On top of a drone's mast sits a round antenna unit, 48 mm across and 24 g, with a flat base. It has four M2.5 threads, 5 mm deep, at ±10 mm in both directions from its axis. The mast is a plain aluminium rod, 4 mm in diameter, and ends below the unit on the same axis.

We need the piece between them. It has to hold the antenna square to the mast, since there is a compass inside, and it must not be magnetic. The screws go in from below, with a key alongside the mast. A knock of about 23 N on the antenna's side bends the mast; this piece should survive that. Every gram up there sways. Dry outdoor use, 2,000 a year.

Turning the flange and the mast's bore in one piece keeps them square, and aluminium doesn't disturb the compass. So it is a 6061-T6 turned part, with only the four 2.7 mm screw holes drilled afterwards in a jig.

The flange is 38 mm across and 1.5 mm thick. An M2.5 x 6 screw then reaches 4.5 mm into the antenna's 5 mm threads. The four screws must be titanium: the blackened steel ones now listed are magnetic, and so close to the compass they would disturb it. Change them before the antenna is fitted. The screws stand 14.1 mm from the axis and their heads are 4.7 mm across, so the flat must be free from 11.8 mm outward. The boss starts at a radius of 9 mm and tapers quickly, which also gives the key room beside the mast.

The boss ends 7 mm across, 14 mm from the antenna. Its bore is 4.1 mm and 10 mm deep, for bonding: 2.5 diameters of rod hold the antenna straight, and the 0.1 mm leaves a film of adhesive. It is anodised against weather.

The part in CadQuery (millimetres):

```python
"""Mast seat, drawn upside down: the antenna's base lies on z = 0, and z points down the mast."""

import cadquery as cq

CLEAR = {2: 2.2, 2.5: 2.7, 3: 3.2, 4: 4.3}  # clearance holes, ISO 273 fine
MAST_D = 4
MAST_SEAT_D, MAST_SEAT_T, MAST_SEAT_H, MAST_SEAT_BORE, GLUE_GAP = 38, 1.5, 14, 10, 0.1
PUCK_BOLTS = [(x, y) for x in (-10, 10) for y in (-10, 10)]

MAST_SEAT = [(MAST_SEAT_D / 2, 0), (MAST_SEAT_D / 2, MAST_SEAT_T), (9, MAST_SEAT_T), (5, 3), (3.5, MAST_SEAT_H)]

result = (
    cq.Workplane("XZ")
    .polyline([(0, 0), *MAST_SEAT, (0, MAST_SEAT_H)])
    .close()
    .revolve(360, (0, 0), (0, 1))
    .faces(">Z")
    .workplane(origin=(0, 0, MAST_SEAT_H))
    .hole(MAST_D + GLUE_GAP, MAST_SEAT_BORE)
    .faces("<Z")
    .workplane(origin=(0, 0, 0))
    .pushPoints(PUCK_BOLTS)
    .hole(CLEAR[2.5])
)
```
